- Presses the packing round a valve stem, and is tightened a little by spanner as the packing wears, with the handle in place.
- Heights from the ball's centre. Packing: top at 49.3 when new, in a 20 mm box that ends at 49.5.
- Above the box: a short cone, a 22.3 mm relief from 50 to 52.5, then an M22 x 1.5 internal thread up to 59, with a 0.5 mm chamfer at its mouth.
- The 15.9 mm stem turns inside and should be guided here.
- The handle's underside is at 65.5 and must not rub.
- At least 1 mm of take-up is wanted.
- Tightened at about 13 N m; up to 0.8 kN from below if pressure reaches the packing.
- Splashes of caustic and ethanol; 6,000 a year.

A hollow screw does the whole job: it presses, guides and adjusts. It is turned, bored and threaded from 304 bar, and the hexagon is milled last.

The nose is 19.8 mm across and 2 mm long, so it enters the 20 mm box and covers nearly all of the packing. The 16.1 mm bore guides the stem with 0.1 mm a side. A cone from nose to thread starts the screw.

The thread engages over 6 mm, four turns. The hexagon is 19 mm across flats, so its corners lie just within the 22 mm thread and no thicker bar is needed. The wall at the flats is 1.45 mm. The hexagon starts 1 mm above the neck, and its corners can sink through the chamfer, so 1.5 mm of take-up is left.

The hexagon is 3.5 mm high and ends at 63.5. That leaves 2 mm under the handle. Between neck and handle there is 6.5 mm, so the spanner must be a thin one.

The part in CadQuery (millimetres):

```python
"""Gland."""

from math import cos, radians, tan
import cadquery as cq

box_floor = 43.5
gland_thread = 22
packing_heights = (1.5, 2, 2.5)
packing_crush = 0.2
gland_af, gland_hex_h, gland_top = 19, 3.5, 63.5
gland_bore, gland_nose_d, gland_nose_l = 16.1, 19.8, 2
gland_z = box_floor + sum(packing_heights) - packing_crush
gland_chamfer = (gland_thread - gland_af) / 2 * tan(radians(30))

thread_r, thread_z, hex_z = gland_thread / 2, gland_z + gland_nose_l, gland_top - gland_hex_h
lead = thread_r - gland_nose_d / 2

gland = (
    cq.Workplane("XZ")
    .polyline([
        (gland_bore / 2, gland_z), (gland_nose_d / 2, gland_z), (gland_nose_d / 2, thread_z), (thread_r, thread_z + lead),
        (thread_r, gland_top - gland_chamfer), (gland_af / 2, gland_top), (gland_bore / 2, gland_top),
    ])
    .close()
    .revolve(360, (0, 0, 0), (0, 1, 0))
)
hex_cutter = (
    cq.Workplane("XY")
    .workplane(offset=hex_z)
    .circle(gland_thread)
    .polygon(6, gland_af / cos(radians(30)))
    .extrude(gland_hex_h)
)

result = gland.cut(hex_cutter)
```
